This covers the 40 W, 24 V electronics of a benchtop plate washer and lets their heat out; 1,500 a year. Positions are x/y/z from the middle of the deck's front edge, in mm.

The deck ends at x 180, the next cover at -13. Match the shield there in side view: front y -2, 38 high, then a 480 radius arc to 102 high at y 168. A lift column inside is 98.5 high.

A 113 x 100 screen bezel, flanged outside, at 85.5/67.7/73.3, tilted 22.2°, is drawn in by a 128 x 90 plate 12 behind the surface. Finger load: 10 N.

M4 screws enter from below at 30.5/11 and 140.5/11, and from behind at 25.5/370/84 and 145.5/370/84. Sockets and hose ports at the rear lie between x 0 and 115, up to z 86. On the left, an arm and syringe cross at y 194-292 below z 92, a drive at y 139-306 below z 20.

A curved shell with a window, vents and passages, 1,500 times a year, suits injection moulding. PC-ABS V0 is flame retardant, which a shell around electronics should be. The walls are 2.5 mm thick with 1° of draft, and 102 - 2.5 leaves 99.5 mm of height over the 98.5 mm column.

The passages at the left and rear all run out at the lower edge and have 3° sides, so the mould's core forms them without slides. Only the two rear screw holes need side pins. Ten vents, 3.5 mm wide, cut across the roof's rear edge: warm air gathers there, and the mould can form them as it opens.

The window is 114 x 101 mm, 0.5 mm clear of the bezel all round. Two ribs beside it, 1.0 to 1.5 mm thick at the shell, meet the plate, so tightening the plate pulls the bezel onto the shell. Two front bosses take threaded inserts for the lower screws and are cored 41 mm deep to avoid thick plastic.

The model, in build123d:

```python
"""Console cover. x and y are the brief's; z = 0 is the bench, 56 mm below the deck."""

import math
from build123d import *

UP, DOWN, LEFT, RIGHT, FORE, AFT = (0, 0, 1), (0, 0, -1), (-1, 0, 0), (1, 0, 0), (0, -1, 0), (0, 1, 0)
LOW, HIGH = (Align.CENTER, Align.CENTER, Align.MIN), (Align.CENTER, Align.CENTER, Align.MAX)
CUT = Mode.SUBTRACT
CLEAR = {3: 3.4, 4: 4.5}  # clearance holes
T = 2
WALL, DRAFT, SHUT_OFF = 2.5, 1, 3
LEAN = math.tan(math.radians(DRAFT))
WIDTH, DEPTH, FOOT_H, DECK = 360, 372, 10, 56
UNDER = DECK - T
FEET = [(x, y) for x in (-159, 159) for y in (22, DEPTH - 22)]
NOSE, KNEE, CREST, ROOF, ARC_R = -2, 94, 168, 158, 480
CHORD = Vector(CREST - NOSE, ROOF - KNEE)
ARC_C = Vector(NOSE, KNEE) + CHORD / 2 + CHORD.normalized().rotate(Axis.Z, -90) * math.sqrt(ARC_R**2 - CHORD.length**2 / 4)
PANEL_Y, PANEL_TOP = DEPTH - T, 147
PANEL_FEET = [(x, PANEL_Y - 12) for x in (-140, -85, 35, 130)]
WALL_X = -3
WALL_GASKET = 1
WALL_SQUEEZE = 0.2
WALL_SEAT = DECK + WALL_GASKET - WALL_SQUEEZE
WALL_FEET = [(WALL_X + 10, y) for y in (20, 60, 100, 156, 222, 288, 354)]
COVER_SEAT = PANEL_TOP + 1
CONSOLE_X = (-12, 183)
CONSOLE_MID = sum(CONSOLE_X) / 2
CONSOLE_REAR = PANEL_Y + WALL + (PANEL_TOP - DECK) * LEAN
CONSOLE_BOSSES = [(CONSOLE_MID + x, 11) for x in (-55, 55)]
CONSOLE_TABS, TAB_Z = (CONSOLE_MID - 60, CONSOLE_MID + 60), 140
OPENING_Y = 186
ROOF_VENTS, ROOF_VENT_PITCH = 10, 8.5
SCREEN_TILT = 22.2
SCREEN = Pos(CONSOLE_MID, ARC_C.X, ARC_C.Y) * Rot(SCREEN_TILT, 0, 0) * Pos(0, 0, ARC_R)
WINDOW = (113, 100)
DISPLAY_BACK = -12
BEZEL_BOSSES = [(x, y) for x in (-40, 40) for y in (-37.7, 37.7)]  # places of the display plate's screws
SHIELD_X = (-183, -14)
SHIELD_MID = sum(SHIELD_X) / 2
KNUCKLE = 4.4
LEAF_T = 1
LEAF_HOLE = 7.5
HINGE = (SHIELD_MID, CREST - KNUCKLE / 2, 156)
LEAF = Pos(HINGE) * Rot(DRAFT, 0, 0)
FIXED_HOLES, MOVING_HOLES = (-64.5, -21.5, 21.5, 64.5), (-57, 0, 57)
WASH_Y = 183
WING = 79
TRAVEL = (-1, 148)  # of the drive at the left
RAIL_X = -29
RAIL_Z = 64.5
RAIL_FLATS = 7
SADDLE, SADDLE_Y, SADDLE_HOLES = (14, 16), (26, 182), (-4, 4)
RAIL_SCREWS = (SADDLE_Y[0] - SADDLE[1] / 2 + TRAVEL[0] - 3.5, SADDLE_Y[1] + SADDLE[1] / 2 + TRAVEL[1] + 3.5)  # their heads are the stops
BELT_X = 22
PULLEY_Y = 128
CENTRES = 190
PULLEY_R = 6.1
TOOTH = 0.7
BELT_SQUEEZE = 0.25
IDLER_Y = PULLEY_Y + CENTRES
DRIVE_Y = 149
DRIVE_FACE = BELT_X - PULLEY_R + TOOTH - BELT_SQUEEZE - RAIL_X  # the clamp presses on 9 teeth
CLAMP_HOLES = [(DRIVE_FACE, y, 0.8) for y in (-5, 5)]
FLAG_Y, FLAG_Z = 131, 88
MOTOR_HOLES = [(a, b) for a in (-15.5, 15.5) for b in (-15.5, 15.5)]
NUT_HOLES = (-8, 8)
NUT_FLANGE = 3.5
SENSOR_HOLES, SENSOR_EAR = (-9.5, 9.5), 3
GUIDE_H = 13
GUIDE_HOLES = (-25, 25)
CARRIAGE_L = 34.7
CARRIAGE_HOLES = [(a, b) for a in (-10, 10) for b in (-7.5, 7.5)]
MANIFOLD_Z = 131
MANIFOLD_Y = (-8.5, 13.5)
LIFT = (-21.5, 0.5)  # the arm's travel, down and up
ARM_W = 16
ARM_H = 24
ARM_STEP = 9
ARM_Y, ARM_Z = WASH_Y + MANIFOLD_Y[1] + ARM_W, MANIFOLD_Z - ARM_STEP
ARM_MID = ARM_Z + ARM_H / 2
GUIDE_X, LIFT_FLAG_X, LIFT_X, LIFT_Y = 14, 48, 80, ARM_Y - ARM_W / 2
SINK = 5.5
REGISTER = 1.5
COLUMN = (WALL_X, ARM_Y + GUIDE_H - 2 * REGISTER, DECK)
COLUMN_GAP = (ARM_MID - CARRIAGE_L / 2 + LIFT[0] - DECK, ARM_MID + CARRIAGE_L / 2 + LIFT[1] - DECK)  # its shoulders are the stops
COLUMN_FEET = [(x, 4.5, 0) for x in (48, 64)]
COLUMN_SIDE = [(0, 6, z) for z in (49, 84)]
COLUMN_RAIL = [(GUIDE_X - WALL_X, REGISTER, sum(COLUMN_GAP) / 2 + z) for z in GUIDE_HOLES]
COLUMN_FACE = [(LIFT_FLAG_X - WALL_X + x, 0, ARM_MID - DECK) for x in SENSOR_HOLES]
HEAD_T = 8
SYRINGE = (WALL_X + HEAD_T, 275, 127)
STROKE = 30
RODS = (-19, 19)
ROD_SINK = 3.2
SYRINGE_FOOT = DECK - SYRINGE[2]
SLIDER_L = 50
SLIDER_FLAG = (5.5, 12)
BARREL_X = (-HEAD_T - T - 52, -HEAD_T - T)
BARREL_SCREWS = [(12.5, 8.5), (-12.5, -8.5)]
MOUNT_X = (SLIDER_L + STROKE, SLIDER_L + STROKE + 8)
MOUNT_FEET = [(sum(MOUNT_X) / 2, y, SYRINGE_FOOT) for y in (-17, 17)]
SYRINGE_SENSOR = (0, SLIDER_FLAG[1], -18)
SENSOR_FEET = [(0, SYRINGE_SENSOR[1] + y, SYRINGE_SENSOR[2]) for y in SENSOR_HOLES]
BUFFER = 15
PUMP, PUMP_HOLES = (144, 211, DECK + BUFFER), [(x, y) for x in (-24, 24) for y in (-30, 30)]
BOARD = (105, 75, UNDER + 10)
BOARD_T = 1.6
BOARD_HOLES = [(x, y) for x in (-60, 60) for y in (-40, 40)]


def at(point, out=UP, x_dir=None):
    """The place at a point whose z looks along out."""
    return Plane(point, x_dir=x_dir, z_dir=out).location


def holes(points, out, d, depth):
    """Holes into the face that looks along out."""
    with Locations(*[at(p, out) for p in points]):
        Cylinder(d / 2, depth, align=HIGH, mode=CUT)


def level(points, z, about=(0, 0)):
    return [(about[0] + x, about[1] + y, z) for x, y in points]


def drafted(xs, ys, zs, taper=DRAFT, r=0):
    """A block that narrows from the first height to the second."""
    with BuildPart() as form:
        with BuildSketch(Plane.XY.offset(zs[0])) as plan:
            with Locations((sum(xs) / 2, sum(ys) / 2)):
                Rectangle(xs[1] - xs[0], ys[1] - ys[0])
            if r:
                fillet(plan.vertices(), r)
        extrude(amount=zs[1] - zs[0], taper=taper)
    return form.part


def span(size, middle=0):
    return middle - size / 2, middle + size / 2


def turned(*outline):
    """A round piece from its half section: radius, height."""
    with BuildPart() as piece:
        with BuildSketch(Plane.XZ):
            Polygon(*outline, align=None)
        revolve(axis=Axis.Z)
    return piece.part


def tube(outer, inner, zs):
    return turned((inner / 2, zs[0]), (outer / 2, zs[0]), (outer / 2, zs[1]), (inner / 2, zs[1]))


def seats(points, out):
    return [at(p, out) for p in points]


def moved(points, by):
    return [Vector(p) + Vector(by) for p in points]


BELT_MOTOR, LIFT_MOTOR = Pos(BELT_X, PULLEY_Y, UNDER), Pos(LIFT_X, LIFT_Y, UNDER) * Rot(0, 0, 45)
PUMP_FEET = level(PUMP_HOLES, DECK, PUMP)
RAIL_FEET = [(RAIL_X, y) for y in RAIL_SCREWS]
ROD_ENDS = [(ROD_SINK - HEAD_T, LEFT), (MOUNT_X[1] - ROD_SINK, RIGHT)]
SADDLE_TOPS = [(RAIL_X, y + dy) for y in SADDLE_Y for dy in SADDLE_HOLES]
SCREWS = {
    "Foot screw": ("ISO7380 M4x12", seats(level(FEET, FOOT_H - 3.5), DOWN)),
    "Rail screw": ("ISO4762 M4x16", seats(level(RAIL_FEET, RAIL_Z + RAIL_FLATS / 2), UP)),
    "Panel screw": ("ISO7380 M4x8", seats(level(PANEL_FEET, DECK + T), UP)),
    "Wall screw": ("ISO7380 M4x8", seats(level(WALL_FEET, WALL_SEAT + T), UP)),
    "Wall side screw": ("ISO7380 M3x8", seats(moved(COLUMN_SIDE, Vector(COLUMN) - (T, 0, 0)), LEFT)),
    "Belt motor screw": ("ISO7380 M3x6", [BELT_MOTOR * Pos(p) for p in level(MOTOR_HOLES, T)]),
    "Lift motor screw": ("ISO7380 M3x6", [LIFT_MOTOR * Pos(p) for p in level(MOTOR_HOLES, T)]),
    "Idler screw": ("ISO7380 M4x6", seats([(BELT_X, IDLER_Y, UNDER)], DOWN)),
    "Clamp screw": ("ISO7380 M3x8", seats(moved(CLAMP_HOLES, (RAIL_X + T, DRIVE_Y, RAIL_Z)), RIGHT)),
    "Cradle screw": ("ISO7380 M3x8", seats(level(SADDLE_TOPS, WING), UP)),
    "Column screw": ("ISO7380 M4x12", seats(moved(COLUMN_FEET, Vector(COLUMN) - (0, 0, T)), DOWN)),
    "Guide screw": ("ISO4762 M3x10", seats(moved(COLUMN_RAIL, Vector(COLUMN) - (0, 3.5, 0)), FORE)),
    "Lift sensor screw": ("ISO7380 M3x8", seats(moved(COLUMN_FACE, Vector(COLUMN) - (0, SENSOR_EAR, 0)), FORE)),
    "Carrier sensor screw": ("ISO7380 M3x8", seats([(WALL_X + SENSOR_EAR, FLAG_Y, FLAG_Z + z) for z in SENSOR_HOLES], RIGHT)),
    "Syringe sensor screw": ("ISO7380 M3x8", seats(moved(SENSOR_FEET, Vector(SYRINGE) + (SENSOR_EAR, 0, 0)), RIGHT)),
    "Arm screw": ("ISO4762 M3x12", seats([(GUIDE_X + x, ARM_Y - ARM_W + SINK, ARM_MID + z) for x, z in CARRIAGE_HOLES], FORE)),
    "Lift flag screw": ("ISO4762 M3x16", seats([(LIFT_FLAG_X, ARM_Y - ARM_W + SINK, ARM_MID)], FORE)),
    "Syringe nut screw": ("ISO7380 M3x10", seats(moved([(SLIDER_L + NUT_FLANGE, 0, z) for z in NUT_HOLES], SYRINGE), RIGHT)),
    "Syringe motor screw": ("ISO4762 M3x12", seats(moved([(MOUNT_X[0], y, z) for y, z in MOTOR_HOLES], SYRINGE), LEFT)),
    "Rod screw": ("ISO4762 M3x10", [at(Vector(SYRINGE) + (x, y, 0), out) for x, out in ROD_ENDS for y in RODS]),
    "Barrel screw": ("ISO4762 M4x60", seats(moved([(BARREL_X[0], y, z) for y, z in BARREL_SCREWS], SYRINGE), LEFT)),
    "Syringe screw": ("ISO7380 M4x12", seats(moved(MOUNT_FEET, Vector(SYRINGE) - (0, 0, T)), DOWN)),
    "Pump screw": ("ISO7380 M4x8", seats(moved(PUMP_FEET, (0, 0, BUFFER + T)), UP)),
    "Board screw": ("ISO7380 M3x6", seats(level(BOARD_HOLES, BOARD[2] + BOARD_T, BOARD), UP)),
    "Display screw": ("ISO7380 M3x6", [SCREEN * p for p in seats(level(BEZEL_BOSSES, DISPLAY_BACK - T), DOWN)]),
    "Console screw": ("ISO7380 M4x8", seats(level(CONSOLE_BOSSES, UNDER), DOWN)),
    "Console rear screw": ("ISO7380 M4x8", seats([(x, CONSOLE_REAR - (TAB_Z - 3 - DECK) * LEAN, TAB_Z) for x in CONSOLE_TABS], AFT)),
    "Hinge screw": ("ISO7380 M3x6", seats([(SHIELD_MID + x, CREST - LEAF_T, HINGE[2] - LEAF_HOLE) for x in FIXED_HOLES], FORE)),
    "Shield screw": ("ISO7380 M3x8", [LEAF * p for p in seats([(x, LEAF_T - KNUCKLE / 2, -LEAF_HOLE) for x in MOVING_HOLES], AFT)]),
}


def pins(name, under=16, over=1):
    """The room of these screws' clearance holes, from under their heads to over them."""
    standard, places = SCREWS[name]
    return [place * tube(CLEAR[int(standard.split("M")[1][0])], 0, (-under, over)) for place in places]


def screw_holes(*names):
    for name in names:
        add(pins(name), mode=CUT)


def under_arc(inset):
    """All that lies under the covers' arc and roof, less an inset."""
    with BuildPart() as room:
        with BuildSketch(Plane.YZ):
            with Locations(ARC_C):
                Circle(ARC_R - inset)
                Rectangle(ARC_R, 2 * (ARC_R - inset), align=(Align.MIN, Align.CENTER))
        extrude(amount=WIDTH, both=True)
    return room.part


def hood(xs, rear, inset=0):
    """The solid form of console and shield; with an inset, the room inside."""
    with BuildPart() as form:
        add(drafted((xs[0] + inset, xs[1] - inset), (NOSE + inset, rear - inset), (DECK, ROOF - inset)))
        add(under_arc(inset), mode=Mode.INTERSECT)
        fillet(form.edges().filter_by(lambda e: e.center().Z > DECK + 1), 3.5 - inset)
    return form.part


def roof_vents():
    with BuildPart() as vents:
        with Locations((CONSOLE_MID, 0, 0)), GridLocations(ROOF_VENT_PITCH, 0, ROOF_VENTS, 1):
            add(drafted(span(3.5), (DEPTH - 8, DEPTH + 4), (ROOF + 1, ROOF - 3.5), SHUT_OFF))
    return vents.part


def console_window():
    return SCREEN * drafted(span(WINDOW[0] + 1), span(WINDOW[1] + 1), (-10, 5), 0, 2)


def console_openings():
    """At the left for arm, syringe and drive, and at the rear for sockets and hose ports."""
    side, back = span(22, CONSOLE_X[0] + 3), span(24, DEPTH)
    return [drafted(xs, ys, (DECK, top), SHUT_OFF) for xs, ys, top in (
        (side, (OPENING_Y - 4, back[1]), COVER_SEAT + 1), (side, (PULLEY_Y - 22, DEPTH), WING),
        ((CONSOLE_X[0], CONSOLE_X[1] - 4.5), back, TAB_Z - 7), ((CONSOLE_TABS[0] + 10, CONSOLE_TABS[1] - 10), back, PANEL_TOP - 2))]


with BuildPart() as ribs:  # seats of the display plate
    for x in (-61, 61):
        add(drafted(span(1.8, CONSOLE_MID + x), (36, 108), (ROOF, KNEE), 0.5))
    split(bisect_by=Plane(SCREEN * Pos(0, 0, DISPLAY_BACK)))
    for x, y in CONSOLE_BOSSES:
        with Locations((x, y, DECK)):
            Cone(4.4, 4.9, 50, align=LOW)
        add(drafted(span(2, x), (NOSE, y - 2), (DECK + 50, DECK + 2), 0.5))
    add(hood(CONSOLE_X, CONSOLE_REAR, WALL / 2), mode=Mode.INTERSECT)
with BuildPart() as cover:
    add(hood(CONSOLE_X, CONSOLE_REAR))
    add(hood(CONSOLE_X, CONSOLE_REAR, WALL), mode=CUT)
    add(ribs.part)
    holes(level(CONSOLE_BOSSES, DECK), DOWN, 5, 7)
    with Locations(*level(CONSOLE_BOSSES, DECK + 7)):
        Cone(2.5, 2.1, 34, align=LOW, mode=CUT)
    for opening in console_openings():
        add(opening, mode=CUT)
    add(console_window(), mode=CUT)
    add(roof_vents(), mode=CUT)
    screw_holes("Console rear screw")

result = cover.part
```
